An action camera, 35 mm wide, 58 long and 19 high, rides on soft mounts above a racing quadcopter. Design the tray between camera and mounts. From the tray's centre, four rubber dampers stand on a 38 mm square; each has a 6.5 mm neck, a groove for 1.5 mm of thickness and a 10 mm lip that rises 2 mm above it. A hook-and-loop strap 13 mm wide passes under the tray and over the camera, 1 mm ahead of the centre, and must not creep along. Radio wires rise 22.7 mm behind the centre, within 7 mm of the centreline.

The camera weighs 40 g and pushes with 10 N in a hard landing. Every gram here changes how the mounts filter vibration. Quantity is 4,000 a year, for dry outdoor use.

Four holes, a seat for the strap and as little weight as possible: that is a flat plate. Phenolic laminate at 1.5 mm fits the damper grooves directly, and a router cuts the outline and windows without tooling.

The tray is 48 mm square over its four ears. Each ear leaves 1.75 mm of material outside its 6.5 mm hole, so it ends about level with the damper's lip. The camera rests on the four lips, and the strap pulls it down on them.

Between the ears the sides draw in to 27 mm. This waist is straight for about 13 mm, so the 13 mm strap lies in it and cannot slide far either way. Front and rear edges are set back to 22 mm from the centre, which clears the radio wires by 0.7 mm. Four triangular windows leave a diagonal cross, about 4 mm wide, that runs straight from damper to damper.

CAD program (FreeCAD, mm):

```python
"""Camera tray."""

import math

import FreeCAD as App
import Part
from FreeCAD import Vector

DECK_T = 1.5
WINDOW_R = 1
DAMPER_PITCH = 38
DAMPER_NECK_D = 6.5
TRAY_WAIST = 13.5


def rounded(points, radius=0):
    """A face through corners (x, y) or (x, y, radius of their own)."""
    corners = [Vector(p[0], p[1], 0) for p in points]
    bends = []
    for i, (x, y, *own) in enumerate(points):
        r = own[0] if own else radius
        corner = corners[i]
        back = (corners[i - 1] - corner).normalize()
        ahead = (corners[(i + 1) % len(corners)] - corner).normalize()
        half_angle = back.getAngle(ahead) / 2
        setback = r / math.tan(half_angle)
        middle = corner + (back + ahead).normalize() * (r / math.sin(half_angle) - r)
        bends.append((corner + back * setback, middle, corner + ahead * setback))
    edges = []
    for i, (start, middle, end) in enumerate(bends):
        edges.append(Part.makeLine(bends[i - 1][2], start))
        if start != end:
            edges.append(Part.Arc(start, middle, end).toShape())
    return Part.Face(Part.Wire(edges))


def both_sides(half):
    """The right half of an outline, and its mirror image."""
    return half + [(-x, *rest) for x, *rest in reversed(half) if x]


def flipped(points):
    return [(x, -y, *rest) for x, y, *rest in reversed(points)]


ear = DAMPER_PITCH / 2
quarter = [(12, ear + 3, 3), (ear - 2, ear + 5, 3), (ear + 5, ear + 5, 4.8), (ear + 5, ear - 2.5, 4), (TRAY_WAIST, 7.5, 2)]
up = Vector(0, 0, DECK_T)
tray = rounded(both_sides(quarter + flipped(quarter))).extrude(up)
cuts = []
for s in (-1, 1):
    cuts.append(rounded([(0, s * 3), (13, s * 17.5), (-13, s * 17.5)], WINDOW_R).extrude(up))
    cuts.append(rounded([(s * 3, 0), (s * 10, 7.5), (s * 10, -7.5)], WINDOW_R).extrude(up))
for x in (-ear, ear):
    for y in (-ear, ear):
        cuts.append(Part.makeCylinder(DAMPER_NECK_D / 2, DECK_T, Vector(x, y, 0)))

result = tray.cut(cuts)
Part.show(result)
```
